This part holds one arm of a six-armed drone in its hub. Take the datum on the arm's axis, 129 mm from the machine's centre, with x outward and z up. The arm is a laminate tube, 30 mm outside and 26 mm inside, that ends at x -43 and needs a stop there. Leads come out of its open end.

Two flat plates lie at z ±20. Both have 3.4 mm holes at x ±29, y ±19.5 for M3 screws. The top plate also has a 2.9 mm hole at x -29, y 0, above a 2.6 mm hole in the tube, for an M2.5 screw that sets the arm's rotation. Keep between x -60 and x 42.

The rotor lifts with 116 N at x 573. We build 1,200 of these a year, and they may get damp.

Lift tries to lever the tube out, so I grip it at two places as far apart as the plates' holes allow. Rings centred at x ±29 see 116 x 602 / 58 = 1,200 N and 1,090 N. If the bottom plate's two screws held the outer ring alone, each would carry 600 N.

The part is milled from 6061-T6 flat bar, and both rings are bored in one pass so that they line up. Each ring is 10 mm thick, 48 mm wide and 40 mm high, filling the gap between the plates. A waist 35 mm wide and 18 mm high, which the bore leaves as two side rails, joins them and carries the shear. The rails run on inward to 3 mm lips with a 26 mm opening, which stop the tube and let the leads out.

A 1.5 mm slit cuts one side of both rings. The two top screws on that side pass the upper jaw and thread into the lower, so they pinch the tube and hold the plate together.

The model, in FreeCAD:

```python
"""Root clamp."""

import math
import FreeCAD as App
import Part
from FreeCAD import Vector

HINGE_R = 363  # from the machine's centre to the joint at which the arm folds
ARM_D, ARM_WALL = 30, 2
X = Vector(1, 0, 0)
Z = Vector(0, 0, 1)
PITCH = {2: 0.4, 2.5: 0.45, 3: 0.5, 4: 0.7, 5: 0.8, 6: 1, 10: 1, 16: 1.5}  # M10 and M16 are fine threads
CLEAR = {2.5: 2.9, 3: 3.4, 4: 4.5}
LEAD_IN = 0.4


def corners(x, y):
    return [(x, y), (-x, y), (-x, -y), (x, -y)]


def block(xs, ys, zs):
    low, high = Vector(min(xs), min(ys), min(zs)), Vector(max(xs), max(ys), max(zs))
    size = high - low
    return Part.makeBox(size.x, size.y, size.z, low)


def lead_in(at, way, d):
    return Part.makeCone(d / 2 + LEAD_IN, d / 2 - LEAD_IN, 2 * LEAD_IN, at, way)


def drill(shape, holes):
    """Cuts the holes; under a blind thread the core hole runs on."""
    def bit(at, way, d, depth):
        return Part.makeCylinder(d / 2, depth + 0.01, at - way * 0.01, way)

    for at, way, d, depth, kind in holes:
        shape = shape.cut(bit(at, way, d, depth))
        if kind == "blind tap":
            shape = shape.cut(bit(at, way, d - PITCH[d], depth + 2 * PITCH[d]))
    return shape


def down(points, top, d, depth, kind="drill"):
    return [(Vector(x, y, top), -Z, d, depth, kind) for x, y in points]


def up(points, bottom, d, depth, kind="drill"):
    return [(Vector(x, y, bottom), Z, d, depth, kind) for x, y in points]


PLATE_GAP = 40
CLAMP_R, CLAMP_LENGTH, CLAMP_WIDTH, CLAMP_T = 129, 68, 48, 10  # two rings, whose waist carries the shear between the plates
CLAMP_WAIST, CLAMP_SCREWS, SLIT = (35, 18), corners((CLAMP_LENGTH - CLAMP_T) / 2, 19.5), 1.5
ARM_TUBE_LENGTH, TUBE_STOP = 264, 13  # the tube's length, and how far short of that joint its outer end stops
CLOCK_D, CLOCK_END = 2.5, 14  # the M2.5 screw enters the tube so far from its inner end, and sets the rotor upright
TUBE_ROOT, CLAMP_LIP = HINGE_R - TUBE_STOP - ARM_TUBE_LENGTH, 3  # the clamp's waist runs on to a lip, on which the tube stops
ROOT_CLAMP_HOLES = [(Vector(CLAMP_LENGTH / 2, 0, 0), -X, ARM_D, CLAMP_R + CLAMP_LENGTH / 2 - TUBE_ROOT, "bore"),
                    (Vector(TUBE_ROOT - CLAMP_R, 0, 0), -X, ARM_D - 2 * ARM_WALL, CLAMP_LIP + 0.5, "flat"),
                    *down([(TUBE_ROOT + CLOCK_END - CLAMP_R, 0)], PLATE_GAP / 2, CLOCK_D, (PLATE_GAP - ARM_D) / 2 + 0.5, "tap"),
                    *down(CLAMP_SCREWS[:2], PLATE_GAP / 2, CLEAR[3], (PLATE_GAP - CLAMP_WAIST[1]) / 2 - SLIT),
                    *down(CLAMP_SCREWS[:2], CLAMP_WAIST[1] / 2, 3, 8, "blind tap"), *down(CLAMP_SCREWS[2:], PLATE_GAP / 2, 3, 7, "blind tap"),
                    *up(CLAMP_SCREWS, -PLATE_GAP / 2, 3, 7, "blind tap")]


def make_tail(inner, tail, width, height, r):
    """The waist's run beyond the inner ring, with a fillet of radius r against the ring."""
    outer, y = inner - tail, width / 2
    bend = r * math.sqrt(0.5)
    a, b = Vector(outer, -y, -height / 2), Vector(inner - r, -y, -height / 2)
    c, d = Vector(inner, -y - r, -height / 2), Vector(inner, y + r, -height / 2)
    e, f = Vector(inner - r, y, -height / 2), Vector(outer, y, -height / 2)
    low_mid = Vector(inner - r + bend, -y - r + bend, -height / 2)
    high_mid = Vector(inner - r + bend, y + r - bend, -height / 2)
    edges = [Part.LineSegment(a, b).toShape(), Part.Arc(b, low_mid, c).toShape(),
             Part.LineSegment(c, d).toShape(), Part.Arc(d, high_mid, e).toShape(),
             Part.LineSegment(e, f).toShape(), Part.LineSegment(f, a).toShape()]
    return Part.Face(Part.Wire(edges)).extrude(Vector(0, 0, height))


def make_root_clamp():
    (width, height), between = CLAMP_WAIST, CLAMP_LENGTH - 2 * CLAMP_T
    tail = CLAMP_R - CLAMP_LENGTH / 2 - TUBE_ROOT + CLAMP_LIP
    corner_r = 6.4
    clamp = block((-CLAMP_LENGTH / 2, CLAMP_LENGTH / 2), (-CLAMP_WIDTH / 2, CLAMP_WIDTH / 2), (-PLATE_GAP / 2, PLATE_GAP / 2))
    for side in (-1, 1):
        notch = block((-between / 2, between / 2), (side * width / 2, side * (width / 2 + 20)), (-PLATE_GAP, PLATE_GAP))
        upright = [e for e in notch.Edges if e.BoundBox.ZLength > PLATE_GAP]
        clamp = clamp.cut(notch.makeFillet(corner_r, upright))
    for side in (-1, 1):
        clamp = clamp.cut(block((-between / 2, between / 2), (-CLAMP_WIDTH, CLAMP_WIDTH), (side * height / 2, side * PLATE_GAP)))
    clamp = clamp.fuse(make_tail(-CLAMP_LENGTH / 2, tail, width, height, corner_r)).removeSplitter()
    clamp = clamp.cut(block((-CLAMP_LENGTH, CLAMP_LENGTH), (0, CLAMP_WIDTH), (height / 2, height / 2 + SLIT)))
    clamp = clamp.cut(lead_in(Vector(CLAMP_LENGTH / 2, 0, 0), -X, ARM_D))
    return drill(clamp, ROOT_CLAMP_HOLES).removeSplitter()


result = make_root_clamp()
Part.show(result)
```
